- Connects a motor's housing to the earth contact of its cable plug.
- Datum: axis of the earth screw, at the bottom of its seat in the housing.
- Screw M3.5, head 6 mm across. The seat is 5.8 mm wide, 0.3 mm deep, and runs on beyond the blade. Seen from above with the blade to the right of the screw, its lower wall is whole; a window in the housing cuts away the upper one from 0.7 mm past the screw axis.
- The plug takes a blade 1 mm wide and 0.6 mm thick, centred 4 mm from the screw axis and upright.
- The other blades end 7.6 mm above the datum. Earth must make first and break last.
- A plastic floor lies over the screw, from 3.2 to 4.7 mm up, with a 2 mm hole for the blade. The mouth's rim is at 9 mm.
- Must not turn when the screw is tightened.
- Dry once sealed, up to 95 °C. Needed: 20,000 a year.

Every joint in an earth path is a risk, so eye and blade are one piece: brass strip 0.6 mm thick, blanked, bent once and tinned. The strip's thickness is that of the blade.

The eye is 5.6 mm wide with a 3.7 mm hole. It lies in the seat with 0.1 mm to each wall. Tightening the screw swings the blade toward the whole wall, and the straight flank on that side keeps the lug from turning. Toward the window nothing stops it, so the lug must be held when the screw is loosened. The bend has an inner radius of 0.6 mm, equal to the thickness, and puts the upright part's inner face 3.7 mm from the axis, clear of the screw's head by 0.7 mm.

The upright stays 5.6 mm wide up to 2 mm, for stiffness, then narrows to the 1 mm blade by 2.8 mm, below the plastic floor. The tip stands at 8.4 mm, 0.8 mm above the other blades, and is slightly narrowed as a lead-in.

The part in FreeCAD (millimetres):

```python
"""Earth lug. An eye under the earth screw, bent up into the socket's earth blade."""

import math

import FreeCAD as App
import Part
from FreeCAD import Vector

BLADE_W = 1
BLADE_T = 0.6
EARTH_THREAD = 3.5
EARTH_W, EARTH_FOOT, EARTH_SHOULDER, EARTH_TOP = 5.6, 3.1, 2, 8.1
EARTH_SINK = 0.3
METRIC = {1.6: (0.35, 3, 1.5, 1.8), 2: (0.4, 3.8, 1.5, 2.2), 2.5: (0.45, 4.5, 2, 2.9), 3: (0.5, 5.5, 2.5, 3.4), 3.5: (0.6, 6, 3.4, 3.7), 5: (0.8, 8.5, 4, 5.5)}


def cornered(points, x):
    """A flat outline across the X axis from (y, z, corner radius) points."""
    corners = [Vector(x, y, z) for y, z, _ in points]
    count = len(points)
    arcs = []
    for i, (_, _, radius) in enumerate(points):
        p = corners[i]
        back = (corners[i - 1] - p).normalize()
        ahead = (corners[(i + 1) % count] - p).normalize()
        half = back.getAngle(ahead) / 2
        reach = radius / math.tan(half)
        middle = p + (back + ahead).normalize() * (radius / math.sin(half) - radius)
        arcs.append((p + back * reach, middle, p + ahead * reach))
    edges = []
    for i, (start, middle, end) in enumerate(arcs):
        if points[i][2] > 0:
            edges.append(Part.Arc(start, middle, end).toShape())
        edges.append(Part.LineSegment(end, arcs[(i + 1) % count][0]).toShape())
    return Part.Face(Part.Wire(edges))


def earth_blade_corners():
    """One edge of the lug's upright part, as (across, height over its seat, corner radius)."""
    top = EARTH_TOP + EARTH_SINK
    return [(EARTH_W / 2, EARTH_SHOULDER, 0.3), (BLADE_W / 2, EARTH_SHOULDER + 0.8, 0.3), (BLADE_W / 2, top - 0.6, 0.3), (BLADE_W / 2 - 0.1, top, 0.15)]


edge, bend = earth_blade_corners(), 2 * BLADE_T
side = EARTH_W / 2

# The eye and its foot
eye = Part.Wire([
    Part.Arc(Vector(0, side, 0), Vector(-side, 0, 0), Vector(0, -side, 0)).toShape(),
    Part.LineSegment(Vector(0, -side, 0), Vector(EARTH_FOOT, -side, 0)).toShape(),
    Part.LineSegment(Vector(EARTH_FOOT, -side, 0), Vector(EARTH_FOOT, side, 0)).toShape(),
    Part.LineSegment(Vector(EARTH_FOOT, side, 0), Vector(0, side, 0)).toShape(),
])
foot = Part.Face(eye).extrude(Vector(0, 0, BLADE_T))
foot = foot.cut(Part.makeCylinder(METRIC[EARTH_THREAD][3] / 2, BLADE_T + 2, Vector(0, 0, -1)))

# The quarter turn up from the foot's end
end_face = Part.Face(Part.makePolygon([
    Vector(EARTH_FOOT, -side, 0),
    Vector(EARTH_FOOT, side, 0),
    Vector(EARTH_FOOT, side, BLADE_T),
    Vector(EARTH_FOOT, -side, BLADE_T),
    Vector(EARTH_FOOT, -side, 0),
]))
turn = end_face.revolve(Vector(EARTH_FOOT, 0, bend), Vector(0, -1, 0), 90)

# The upright part, from the top of the bend
outline = cornered([(-side, bend, 0), (side, bend, 0), *edge, *[(-y, z, r) for y, z, r in reversed(edge)]], EARTH_FOOT + BLADE_T)
upright = outline.extrude(Vector(BLADE_T, 0, 0))

result = foot.multiFuse([turn, upright]).removeSplitter()
Part.show(result)
```
